A 320 kg lead-acid battery in a steel tray of 604 x 484 mm stands on this plate, the bottom of a hanging cradle. The cradle's side walls are 492 mm apart inside and its end plates 631; the plate joins all four for good. Its underside hangs 90 mm above the ground, and the forks of a pallet truck, 85 mm high when lowered, must slide in under it and then lift the whole cradle. Rain and spilt battery water collect in the cradle. The works needs twenty a year.

Only 5 mm separate the plate from the forks, so sag matters more than strength. Taken as a strip between the side walls, with no help from the ends, an 8 mm plate under 3,140 N bends with 29 MPa and sags 0.9 mm. A 4 mm plate would sag eight times as much on the same sum.

The plate is therefore 8 mm S235, laser-cut to 631 x 492 to fit between the four walls. It stays flat underneath, with no ribs for the forks to catch. The battery's tray stands on the 20 mm hole in the middle, so that hole alone would leave water in the gap around the tray. Two more 20 mm holes let it out at the end where the forks enter, as the tray leaves 24 mm free there: their centres are 20 mm in from that edge and 150 mm either side of the middle. The tray covers 6 mm of each hole's width and leaves 14 mm open, and 10 mm of plate is left beside the end wall for the weld. The other end has the same two holes, though the tray covers them, so that the plate can't be welded in the wrong way round. The edges are broken by 0.4 mm before welding and painting.

The model, in FreeCAD:

```python
"""Cradle floor."""

import FreeCAD as App
import Part
from FreeCAD import Vector

PLATE_T = 8
GIRDER_X = 250
GIRDER_W = 150
GIRDER_OUT = GIRDER_X + GIRDER_W / 2
EDGE_BREAK = 0.4  # on cut edges that a hand meets, where the piece is too large to tumble
LEAD_HOLE = 20
RAIL_END = 984
RAIL_L = RAIL_END - GIRDER_OUT
CRADLE_W = 500
CRADLE_T = 4
CRADLE_SHORT = 12  # the cradle ends this far from the frame's girder, clear of the welds there
CRADLE_L = RAIL_L - CRADLE_SHORT - 2 * PLATE_T
DRAIN_INSET, DRAIN_PITCH = 20, 300  # the battery's tray leaves 24 free at the cradle's outer end


def block(w, h, z0, z1):
    """A square bar or a pocket along z."""
    return Part.makeBox(w, h, z1 - z0, Vector(-w / 2, -h / 2, z0))


def cut_edges(blank, t):
    """Where they meet its outline and windows; round holes are left out."""
    return [edge for edge in blank.Edges if edge.Length > t + 0.01 and not edge.isClosed()]


def cradle_floor_blank():
    floor = block(CRADLE_L, CRADLE_W - 2 * CRADLE_T, 0, PLATE_T)
    points = [(0, 0)]  # drain
    x, y = CRADLE_L / 2 - DRAIN_INSET, DRAIN_PITCH / 2
    points += [(-x, -y), (-x, y), (x, -y), (x, y)]  # alike at both ends, so that the plate fits either way round
    holes = [Part.makeCylinder(LEAD_HOLE / 2, PLATE_T + 2, Vector(px, py, -1)) for px, py in points]
    return floor.cut(holes)


blank = cradle_floor_blank().Solids[0]
t = PLATE_T

# the holes' rims are closed edges and the upright corners are only t long
plate = blank.makeChamfer(EDGE_BREAK, cut_edges(blank, t))

result = plate
Part.show(result)
```
